- This part carries a 47 mm filter disc under a clamped funnel and leads the filtrate down into a cup under vacuum.
- Datum: the sealing face under the disc. Depths run down from it.
- A porous glass disc, 41 mm across and 4 mm thick, lies flush with the face and supports the filter.
- The funnel's flat ring, 54 mm outside and 40 mm inside, presses on the filter's rim. Forceps must get under that rim.
- A clamp fork 2.5 mm thick, with a 50.5 mm round opening, slides in from the side. It bears 11.5 mm down and pushes up with 70 N.
- A rubber stopper with a 14 mm bore holds the part in the cup. The face stands 69.5 to 87 mm above the cup's mouth.
- Filtrate must drip inside the cup's 18 mm well, 24 to 58 mm below that mouth.
- Vacuum 80 kPa; filtering area at least 10 cm²; no passage under 4 mm.
- Water, ethanol, autoclave at 121 °C.
- 4,000 a year.

Borosilicate glass stands the autoclave and lets the porous glass disc be fused in. I form the part from tube on the glass lathe, then anneal it and grind the top flat. With no rim or spigot there, forceps slide under the filter.

The porous disc sits in a 41 × 4 mm recess on a ledge 1.5 mm wide. Vacuum loads it with 0.08 × 1,257 = 100 N, or 0.54 N/mm² on the ledge's 186 mm². The 38 mm opening inside the ledge still filters over 11.3 cm².

The flange is 57 mm across, so it overlaps the fork's round edge by 3.25 mm. The neck is 47 mm, and its 1.5 mm fillet ends just inside the fork's opening.

The 15.5 mm stem stretches the stopper's bore by 1.5 mm and clears the well by 1.25 mm a side. It ends 124 mm down, cut at 30° to a drip point. At the highest setting the whole cut hangs in the well, and at the lowest the tip stays 3.5 mm above its floor.

CAD program (build123d, mm):

```python
"""Support base."""

import math
from build123d import *

FLANGE_D = 57
FLANGE_R = 1.5
NECK_D = 47
NECK_R = 1.5
BASE_FLANGE, BOWL_END, BOWL_R, STEM_D, STEM_BORE = 11.5, 34, 19, 15.5, 11
STEM_END = 124
STEM_BEVEL = 30
FRIT_D, FRIT_T = 41, 4


def tan(degrees):
    return math.tan(math.radians(degrees))


def outline(points):
    """A face from corners (x, y) or (x, y, radius)."""
    with BuildSketch() as face:
        Polygon(*[p[:2] for p in points], align=None)
        for x, y, radius in (p for p in points if len(p) == 3):
            fillet(face.vertices().sort_by_distance((x, y, 0))[0], radius)
    return face.sketch


def turned(points):
    """A solid of revolution about z from corners (r, z) or (r, z, radius)."""
    with BuildPart() as solid:
        with BuildSketch(Plane.XZ):
            add(outline(points))
        revolve(axis=Axis.Z)
    return solid.part


def base_outside(end):
    """(r, z) from the stem's end to the ground face."""
    return [(STEM_D / 2, -end), (STEM_D / 2, -BOWL_END, 2.5), (NECK_D / 2, 4 - BOWL_END, BOWL_R - 3), (NECK_D / 2, -BASE_FLANGE, NECK_R),
            (FLANGE_D / 2, -BASE_FLANGE, FLANGE_R), (FLANGE_D / 2, 0, FLANGE_R)]


def base_inside(end):
    ledge = FRIT_D / 2 - 1.5
    return [(STEM_BORE / 2, -end), (STEM_BORE / 2, 2.2 - BOWL_END, 4.5), (ledge, 6 - BOWL_END, BOWL_R - 6), (ledge, -FRIT_T), (FRIT_D / 2, -FRIT_T), (FRIT_D / 2, 0)]


end = STEM_END

with BuildPart() as base:
    add(turned(base_outside(end) + base_inside(end)[::-1]))
    split(bisect_by=Plane((STEM_D / 2, 0, -end), z_dir=(tan(STEM_BEVEL), 0, 1)))  # drip tip

result = base.part
```
